The bright "sun" of a rotating display sphere: a cap that completes the ball and glows when it passes in front of a fixed lamp at the ball's centre.

Sizes from the ball's centre, along the axis of the cap:
- The ball is 80 mm across. Its opening is 52 mm wide, with a flat rim at 28 mm that is 57.1 mm across outside. The bore behind the rim has a 1.1 mm lead-in and is then straight to 23.5 mm. One notch in the rim, 8 mm wide and 0.8 mm deep, starts 26.8 mm from the cap's axis and is open to the outside.
- The cap must spread two small LEDs into an even glow.
- A soft sponge ring, 49 mm inside with a 2 mm cord, holds it in the bore when squeezed by 0.6 mm. No screws or clips may show.
- Staff pull it out by fingernail at the rim.
- The ball turns on a level axis, so the cap also hangs upside down. It should be light, to keep the ball easy to balance.
- Five a year, indoors.

The cap has to pass light and scatter it, so I print it in opal resin. Inside the spigot's circle the dome is 1 mm thick: light in weight, and even in thickness so that it glows evenly.

A spigot, 51.7 mm across and 4.5 mm deep, enters the bore with 0.3 mm of play. Its wall is 2 mm because it carries the ring's groove. The groove's floor is 49.2 mm across, which leaves 1.4 mm to the bore, so the 2 mm cord is squeezed by the 0.6 mm asked. The groove is 2.4 mm wide to give the cord room to spread. That leaves 0.75 mm of wall behind it.

Where the dome meets the rim it would run out to a feather edge. I end it in an upright edge 0.5 mm high, 56.1 mm across, which does not chip. It sits flat on the rim, so a nail gets under it only at the rim's notch, which it overhangs by 1.3 mm. The spigot's end has a 0.4 mm chamfer to start it in the bore. Print supports stand on the spigot, out of sight.

The model, in CadQuery:

```python
"""Sun lens. The cover of the sphere; a sponge ring holds it in the window."""

import math
import cadquery as cq

SPHERE_R = 40
SHELL_T = 1
WINDOW_Y = 28
WINDOW_D = 52
WINDOW_L = 4.5
LENS_SPIGOT_T, LENS_LAND = 2, 0.5
RING_GROOVE_H = 1.4
RING_GROOVE_W = 2.4
RING_LAND = 1
PRINT_PLAY = 0.3
LEAD_IN = 0.4


def on_sphere(radius, x):
    """The profile point at distance x from the axis on a sphere of that radius."""
    return (x, math.sqrt(radius**2 - x**2))


spigot_r = (WINDOW_D - PRINT_PLAY) / 2
room_r = spigot_r - LENS_SPIGOT_T
lens_r = math.sqrt(SPHERE_R**2 - (WINDOW_Y + LENS_LAND) ** 2)
groove_r = WINDOW_D / 2 - RING_GROOVE_H
groove_top = WINDOW_Y - RING_LAND
spigot_end = WINDOW_Y - WINDOW_L

result = (
    cq.Workplane("XZ")
    .moveTo(0, SPHERE_R)
    .threePointArc(on_sphere(SPHERE_R, lens_r / 2), (lens_r, WINDOW_Y + LENS_LAND))
    .lineTo(lens_r, WINDOW_Y)
    .lineTo(spigot_r, WINDOW_Y)
    # groove for the sponge ring
    .lineTo(spigot_r, groove_top)
    .lineTo(groove_r, groove_top)
    .lineTo(groove_r, groove_top - RING_GROOVE_W)
    .lineTo(spigot_r, groove_top - RING_GROOVE_W)
    # lead-in at the end of the spigot
    .lineTo(spigot_r, spigot_end + LEAD_IN)
    .lineTo(spigot_r - LEAD_IN, spigot_end)
    .lineTo(room_r, spigot_end)
    .lineTo(*on_sphere(SPHERE_R - SHELL_T, room_r))
    .threePointArc(on_sphere(SPHERE_R - SHELL_T, room_r / 2), (0, SPHERE_R - SHELL_T))
    .close()
    .revolve(360, (0, 0, 0), (0, 1, 0))
)
```
